- Front half of a small drone's tilting camera head. It positions the image sensor and forms half of the tilt bearing.
- Datum: tilt axis, along x; depth measured forward from it; mm.
- Bracket: trunnions 4 across, with their ends at x ±9.5; cheek faces at x ±11.6. An O-ring, 4 bore and 1 cord, sits on each trunnion and must be squeezed to 0.8 against the cheek.
- Sensor: holder 8.5 square, depth 2.5 to 8, on the centre line; lens 6.6 across, reaching to depth 13.2. A foam pad pushes it forward. The picture must stay level.
- Rear half: meets this one at depth 0; two 1.4 screws come from behind at x ±6.9.
- Lens bezel: 17 x 12.2, flat back, on the front face.
- Loads: a fingertip turning the head, and landings at 10 g.
- 100,000 a year.

Splitting the head on the tilt axis lets it close round fixed trunnions, so this half has two half-bores of 4.2 mm and needs no slide. Beside each bore a recess ends at x 10.8, which leaves the ring a nominal 0.8 mm to the cheek. The wall is thickened there, since 1 mm would leave only 0.6 mm behind the recess.

It is an ABS moulding with 1 mm walls, 22.4 x 15.2 mm at the axis and tapering to 18.2 x 13.4 at depth 13.4, so the lens ends 0.2 mm behind the face and the bezel has a flat to sit on. Four stepped ribs form the sensor's nest: their steps stop it at depth 8, their sides keep it level, and their mouths are flared so that it drops in. Two posts with 1.1 mm pilot holes take the screws.

The part in build123d (millimetres):

```python
"""Camera front."""

import functools
import math
from build123d import *

DRAFT, PIN_DRAFT = 1.0, 0.6
THIN = 1.0
SCREWS = {1.4: (2.7, 1.16, 1.1, 1.6, 2.9, 4.8, 3.1), 2: (3.8, 1.66, 1.6, 2.2, 4.2, 6.4, 4.6)}
_, _, PILOT, CLEAR, RECESS, CUP, STUD = SCREWS[1.4]
CHEEK_X = (11.6, 16.7)
TRUNNION_D = 4
TRUNNION_END = 9.5
HEAD = [(0, 22.4, 15.2, 0.8), (6.5, 22, 14.8, 1.6), (13.4, 18.2, 13.4, 3)]  # depth ahead of the trunnions, width, height, corner
HEAD_SCREW_X = 6.9
LENS_D = 6.6
SENSOR, SENSOR_Y, SENSOR_RIB_X, SENSOR_RIB = 8.5, (-2.5, -8), 3.3, 1.2
RING_CORD, RING_ROOM = 1, 0.8  # O-rings on the trunnions hold the tilt
CUT = Mode.SUBTRACT
COMMON = Mode.INTERSECT


def cos(degrees):
    return math.cos(math.radians(degrees))


def tan(degrees):
    return math.tan(math.radians(degrees))


def pairs(points):
    """Each point, and its mirror image on the right side."""
    return [(side * p[0], *p[1:]) for p in points for side in (1, -1)]


def rect(x0, x1, y0, y1, r=0):
    return [(x0, y0, r), (x1, y0, r), (x1, y1, r), (x0, y1, r)]


def centred(width, length, r=0, x=0, y=0):
    return rect(x - width / 2, x + width / 2, y - length / 2, y + length / 2, r)


def corners(points):
    """Each corner with the directions in which the outline comes and goes."""
    for a, b, c in zip([points[-1], *points[:-1]], points, [*points[1:], points[0]]):
        yield Vector(b[:2]), (b[2] if len(b) > 2 else 0), (Vector(b[:2]) - Vector(a[:2])).normalized(), (Vector(c[:2]) - Vector(b[:2])).normalized()


def shifted(points, inset):
    """The outline moved inward."""
    moved = []
    for p, r, u, v in corners(points):
        p += Vector(-u.Y - v.Y, u.X + v.X) * (inset / (1 + u.dot(v)))
        moved.append((p.X, p.Y, r and max(r - math.copysign(1, u.cross(v).Z) * inset, 0.3)))
    return moved


def outline(points, inset=0):
    """A closed wire through the corners, rounded where they have a radius."""
    turns = []
    for p, r, u, v in corners(shifted(points, inset)):
        half = u.get_angle(v) / 2
        turns.append((p - u * (r * tan(half)), p + (v - u).normalized() * (r / cos(half) - r) if r else None, p + v * (r * tan(half))))
    edges = []
    for (start, crown, end), following in zip(turns, [*turns[1:], turns[0]]):
        edges += [Edge.make_three_point_arc(start, crown, end)] if crown is not None else []
        edges.append(Edge.make_line(end, following[0]))
    return Wire(edges)


def drafted(shape, z0, z1, inset=0, draft=DRAFT, widest=None):
    """A solid from z0 to z1 that narrows toward z1. shape: corners, or a function of the inset; it has its size at "widest" (z0 if left out)."""
    wire = shape if callable(shape) else functools.partial(outline, shape)
    slope, base = math.copysign(1, z1 - z0) * tan(draft), z0 if widest is None else widest
    if not draft:
        return Solid.extrude(Face(Pos(0, 0, z0) * wire(inset)), (0, 0, z1 - z0))
    return Solid.make_loft([Pos(0, 0, z) * wire(inset + slope * (z - base)) for z in sorted((z0, z1))], ruled=True)


def post(x, y, d, root, tip, draft=PIN_DRAFT):
    """A round boss or core pin, d across at its tip."""
    plane, length = Plane((x, y, root), x_dir=(0.6, 0.8, 0), z_dir=(0, 0, tip - root)), abs(tip - root)
    return Solid.make_cone(d / 2 + length * tan(draft), d / 2, length, plane) if draft else Solid.make_cylinder(d / 2, length, plane)


def rod(x, y, d, z0, z1):
    return post(x, y, d, z0, z1, 0)


def rib(points, root, tip):
    """A rib that has this outline at its tip."""
    return drafted(points, root, tip, draft=PIN_DRAFT, widest=tip)


def pilot(x, y, mouth, floor, d=PILOT):
    """The cored hole for a tapping screw, with its lead-in."""
    way = math.copysign(1, floor - mouth)
    return post(x, y, d, mouth - way * 0.1, floor, 0.3) + post(x, y, d - 0.2, mouth - way * 0.1, mouth + way * 0.3, 40)


def head_form(inset):
    """The camera's front half, along -y."""
    rows = [(HEAD[0][0] - (inset > 0), *HEAD[0][1:]), HEAD[1], (HEAD[2][0] - inset, *HEAD[2][1:])]
    return Plane.XZ * Solid.make_loft([Pos(0, 0, depth) * outline(centred(w, h, r), inset) for depth, w, h, r in rows], ruled=True)


def trunnion_seats():
    """The bores for the trunnions, each with the recess for its ring."""
    return [Plane.YZ * (rod(0, 0, TRUNNION_D + 0.2, side * (TRUNNION_END - 0.1), side * 13) + rod(0, 0, TRUNNION_D + 2.6 * RING_CORD, side * (CHEEK_X[0] - RING_ROOM), side * 13)) for side in (1, -1)]


def trunnion_pads(form, inner, root):
    """The wall is thicker behind the rings."""
    return [Plane.XZ * rib(rect(*sorted((side * inner, side * (HEAD[0][1] - THIN + 0.2) / 2)), -4.2, 4.2), root, 0) & form(THIN / 2) for side in (1, -1)]


face, seat, mouth = HEAD[2][0], -SENSOR_Y[1], 1 - SENSOR_Y[0]
with BuildPart() as nest:  # four stepped ribs seat the sensor and keep it level
    add([Plane.XZ * rib(centred(SENSOR_RIB, 4, x=x, y=z), face - 0.6, mouth) for x, z in pairs([(SENSOR_RIB_X, 5.4), (SENSOR_RIB_X, -5.4)])])
    add(Plane.XZ * drafted(centred(SENSOR, SENSOR), mouth, seat, draft=PIN_DRAFT, widest=seat), mode=CUT)
    add(Plane.XZ * drafted(centred(SENSOR, SENSOR), mouth - 0.1, mouth + 0.9, draft=30, widest=mouth + 0.9), mode=CUT)
    add(head_form(THIN / 2), mode=COMMON)
with BuildPart() as shell:
    add(head_form(0))
    add(head_form(THIN), mode=CUT)
    add([Plane.XZ * post(x, 0, STUD, face - 0.6, 0) & head_form(THIN / 2) for x in (HEAD_SCREW_X, -HEAD_SCREW_X)])
    add(nest.part)
    add(trunnion_pads(head_form, TRUNNION_END, face - 2))
    add([Plane.XZ * pilot(x, 0, 0, 5) for x in (HEAD_SCREW_X, -HEAD_SCREW_X)], mode=CUT)
    add([*trunnion_seats(), Plane.XZ * rod(0, 0, LENS_D + 0.1, face - 2, face + 1)], mode=CUT)

result = shell.part
```
